Please design the post that holds up a robot's head. It is welded upright on a steel plate, whose top is the datum.

- Head socket: bore 25.3 mm, 50 mm deep. Its floor rests on the post's end, 287.5 mm up.
- Two M6 set screws in the socket enter from behind at 249.5 and 273.5 mm. Each ends in a 4 mm point, 3 mm long, which must lock the head against turning and lifting.
- Three cable plugs sit at 177.5 mm: left, right and back. Each has a ribbed rubber peg, 3 mm long, for a 6 mm hole.
- A plastic collar with a 25.6 mm bore surrounds the post from 107 to 128 mm and slides on it.

Allow for 100 N sideways on top of the head, 388 mm up; more would tip the robot. It is used indoors, and we need 150 a year.

The socket and collar call for a 25 mm round, and nothing asks for a change of diameter. Sawn S235 tube therefore does the job with only cross holes to drill, and it welds to the plate.

The wall is 4 mm. The 3 mm screw points and plug pegs then both sit wholly within it, and the points bear on solid edges.

Strength is no issue: 100 N × 0.388 m = 39 N m at the foot gives 32 MPa.

Two 4.2 mm holes in the back wall take the screw points. They fix height and direction together, so the head always goes back facing forward. Three 6 mm holes at 177.5 mm take the plug pegs. The finish is black paint, applied after welding.

CAD program (CadQuery, mm):

```python
"""Neck tube."""

import cadquery as cq

SHOULDER_Z = 1225
TUBE = 25
MAST_PLATE = (92, 68, 10)
MAST_TOP = SHOULDER_Z - TUBE / 2 - MAST_PLATE[2]
NECK_TUBE = 25
NECK_WALL = 4
NECK_END = 1500
NECK_SCREWS = (1462, 1486)
NECK_PLUG_Z = 1390
DOG = (4, 3, 4.2)
PLUG_PEG = (6, 3)


def neck_screws():
    return (
        cq.Workplane("XZ")
        .pushPoints([(0, z - NECK_Z) for z in NECK_SCREWS])
        .circle(DOG[2] / 2)
        .extrude(-NECK_TUBE)
    )


NECK_Z = MAST_TOP + MAST_PLATE[2]


def neck_plugs():
    """The plugs of the left arm, the right arm and the head stand upright on the neck tube, where a finger reaches them once the head is off."""
    at = (0, 0, NECK_PLUG_Z - NECK_Z)
    arms = cq.Workplane("YZ", origin=at).circle(PLUG_PEG[0] / 2).extrude(NECK_TUBE, both=True)
    head = cq.Workplane("XZ", origin=at).circle(PLUG_PEG[0] / 2).extrude(-NECK_TUBE)
    return arms.union(head)


result = (
    cq.Workplane("XY")
    .circle(NECK_TUBE / 2)
    .circle(NECK_TUBE / 2 - NECK_WALL)
    .extrude(NECK_END - NECK_Z)
    .cut(neck_screws())
    .cut(neck_plugs())
)
```
